- Front door of a drone's battery box, taken off by hand without tools. One per aircraft, 60 a year.
- Datum: middle of the opening at the floor's top; x across, z up. The box is 302 mm wide, and its lid's underside is at z 167.
- The floor, 3 mm thick, has slots 3.6 mm wide and 27.9 long at x 0 and ±85. The lid has open notches, 28 mm wide, at x ±85.
- A latch housing sits behind the door, with M4 threads at x ±32, z 133 and 158. A finger from outside must reach its ledge at x 0, z 138 and press it down by 5 mm.
- Two foam pads, 60 x 14 mm, are stuck behind it at x ±76, z 86.
- The batteries need air. Rain may enter. Keep it light and insulating.

Hinges would add pieces and get in the way of the batteries. The door stands on three tabs in the floor instead and tilts out. Two tabs at the top stand in the lid's notches, with 2 mm to spare on each side. It is 166.5 mm high, which leaves 0.5 mm under the lid.

Phenolic laminate of 3 mm insulates and fits the slots, and a router cuts outline and openings together. Small round reliefs beside the tabs let the edges seat fully.

The upper triangle, 38 mm wide at its top before rounding, is the finger's way to the latch. Leaning slots above and below let air through. Between the two rows a plain band about 19 mm high remains, and the foam pads stick there. The upper slots next to the middle are cut short, because at full length they would run into the latch's lower screws.

CAD program (FreeCAD, mm):

```python
"""Box door."""

import FreeCAD as App
import Part
from FreeCAD import Vector

CLEAR = {3: 3.4, 4: 4.5, 5: 5.5, 6: 6.6, 8: 9}
SHEET = 3
TAB_L = 24
RELIEF_R = 1.6
BOX_W = 302
BOX_H = 167
DOOR_TABS = (-85, 0, 85)
PATTERN_Z, SLOT_XS, SLOT_NEAR, SLOT_FAR, SLOT_LEAN, SHORT_SLOT_FAR = 87, (19, 57, 95), 19, 60, 25, 32
UPPER_SLOT_W, LOWER_SLOT_WS, TRIANGLE = 19, (18, 15, 12), (36, 68, 19)
DOOR_SCREW_X, DOOR_SCREW_ZS = 32, (133, 158)
DOOR_PLAY = 0.5
BOTH = (1, -1)


def sheet_from(wire, thickness=SHEET):
    return Part.Face(wire).extrude(Vector(0, 0, thickness))


def slot_between(a, b, width):
    a, b = Vector(*a), Vector(*b)
    along = (b - a).normalize() * (width / 2)
    side = Vector(-along.y, along.x, 0)
    return sheet_from(Part.Wire([
        Part.LineSegment(a - side, b - side).toShape(),
        Part.Arc(b - side, b + along, b + side).toShape(),
        Part.LineSegment(b + side, a + side).toShape(),
        Part.Arc(a + side, a - along, a - side).toShape(),
    ]))


def tabbed(length, height, below, above):
    """An upright panel's outline, standing on y = 0, with relieved tabs."""
    edges = []
    # counter-clockwise: the lower edge runs to the right, the upper one to the left
    for y, out, tabs in ((0, -1, below), (height, 1, above[::-1])):
        start = Vector(out * length / 2, y, 0)
        for x in tabs:
            near, far = x + out * TAB_L / 2, x - out * TAB_L / 2
            tip = y + out * SHEET
            relief = y - out * RELIEF_R
            p1 = Vector(near + out * 2 * RELIEF_R, y, 0)
            p2 = Vector(near, y, 0)
            p3 = Vector(near, tip, 0)
            p4 = Vector(far, tip, 0)
            p5 = Vector(far, y, 0)
            p6 = Vector(far - out * 2 * RELIEF_R, y, 0)
            edges += [
                Part.LineSegment(start, p1).toShape(),
                Part.Arc(p1, Vector(near + out * RELIEF_R, relief, 0), p2).toShape(),
                Part.LineSegment(p2, p3).toShape(),
                Part.LineSegment(p3, p4).toShape(),
                Part.LineSegment(p4, p5).toShape(),
                Part.Arc(p5, Vector(far - out * RELIEF_R, relief, 0), p6).toShape(),
            ]
            start = p6
        corner = Vector(-out * length / 2, y, 0)
        edges.append(Part.LineSegment(start, corner).toShape())
        edges.append(Part.LineSegment(corner, Vector(corner.x, height - y, 0)).toShape())
    return Part.Wire(edges)


DOOR_SCREWS = [(s * DOOR_SCREW_X, z) for z in DOOR_SCREW_ZS for s in BOTH]


def box_end(height, upper_tabs, screws):
    apex, base, half = TRIANGLE
    holes = []
    for b in BOTH:
        corners = [Vector(x, PATTERN_Z + b * z, 0) for x, z in ((0, apex), (half, base), (-half, base))][::b]
        triangle = sheet_from(Part.makePolygon(corners + corners[:1]))
        upright = [e for e in triangle.Edges if abs(e.CenterOfMass.z - SHEET / 2) < 0.01]
        holes.append(triangle.makeFillet(4, upright))
    for a in BOTH:
        for x, lower_w in zip(SLOT_XS, LOWER_SLOT_WS):
            far = SHORT_SLOT_FAR if x == SLOT_XS[0] else SLOT_FAR
            lean = SLOT_LEAN * (far - SLOT_NEAR) / (SLOT_FAR - SLOT_NEAR)
            holes.append(slot_between((a * x, PATTERN_Z + SLOT_NEAR, 0), (a * (x + lean), PATTERN_Z + far, 0), UPPER_SLOT_W))
            holes.append(slot_between((a * x, PATTERN_Z - SLOT_NEAR, 0), (a * (x + SLOT_LEAN), PATTERN_Z - SLOT_FAR, 0), lower_w))
    for x, z in screws:
        holes.append(Part.makeCylinder(CLEAR[4] / 2, SHEET, Vector(x, z, 0)))
    return sheet_from(tabbed(BOX_W, height, DOOR_TABS, upper_tabs)).cut(holes)


def make_box_door():
    """Stands on its lower tabs; its sprung bolt shoots into the lid."""
    return box_end(BOX_H - DOOR_PLAY, DOOR_TABS[::2], DOOR_SCREWS)


result = make_box_door()
Part.show(result)
```
